For the seat of a rowing machine we need the cushion between a plywood board and a vinyl cover.

The board is flat and 321 mm long, about 185 mm wide at the front and 254 mm at its broadest near the rear, with bowed ends and well-rounded corners. Two tee nuts sit on its top, on the centre line, 74 and 234 mm behind the front edge. Their flanges are 38 mm across and 2 mm thick, with screw heads flush. The cover is 1 mm vinyl, pulled down over the edges and stapled underneath.

Users sit down hard, with up to 1,500 N, dozens of times a day, with their thighs over the front and side edges. Nobody should feel the nuts. 300 a year.

A cushion with pockets and a rounded rim is awkward to cut from slab, so I mould it in polyurethane foam. Each one then comes out alike and the cover fits without trimming.

It follows the board's outline, so the vinyl runs straight down from foam to wood. It is 35 mm thick. A 1,500 N sitter spread over the whole top, about 0.068 m², presses with some 22 kPa. Ordinary seat foam is squeezed by 40% at about 4 kPa and would bottom out under that. So I specify a dense, firm grade that carries at least 22 kPa at 40% compression, measured to ISO 3386; it still stands 21 mm high under this load. The seat feels firm for it, and a light sitter sinks in only a little.

The top edge is rounded to 11 mm all round. A square edge would press into the thighs, and the vinyl would crease and wear there first.

Two pockets in the underside, 40 mm across and 6 mm deep, lie over the tee nuts. They clear the 38 mm flanges all round and leave 4 mm above them, so the foam glues flat to the board, and 29 mm of foam remains over the steel.

The part in CadQuery (millimetres):

```python
"""Seat foam. Forward is +y; the board's front edge lies at y = 4."""

import cadquery as cq

SEAT_PAD = ((94, -16, 5), (132, -298, -318), 35, 55)
PAD_EDGE = 12
BOARD_T, COVER_T, SEAT_SCREWS, FOAM_POCKET = 18, 1, (-70, -230), (40, 6)


def pad_outline(pad, inset, z):
    (w0, y0, tip0), (w1, y1, tip1), _, _ = pad
    return (
        cq.Workplane("XY", origin=(0, 0, z))
        .moveTo(w0, y0)
        .threePointArc((0, tip0), (-w0, y0))
        .lineTo(-w1, y1)
        .threePointArc((0, tip1), (w1, y1))
        .close()
        .offset2D(-inset)
    )


def pad_body(pad, inset, z):
    """The board's underside lies at z = 0."""
    _, _, corner, thickness = pad
    top = thickness - inset - COVER_T
    return (
        pad_outline(pad, inset, z)
        .extrude(top - z)
        .edges("|Z")
        .fillet(corner - inset)
        .faces(">Z")
        .edges()
        .fillet(PAD_EDGE - inset)
    )


pad = SEAT_PAD
screws = SEAT_SCREWS
pocket_d, pocket_depth = FOAM_POCKET

pockets = (
    cq.Workplane("XY", origin=(0, 0, BOARD_T))
    .pushPoints([(0, y) for y in screws])
    .circle(pocket_d / 2)
    .extrude(pocket_depth)
)

# Moulded polyurethane, at least 22 kPa at 40% compression
foam = pad_body(pad, COVER_T, BOARD_T).cut(pockets)

result = foam
```
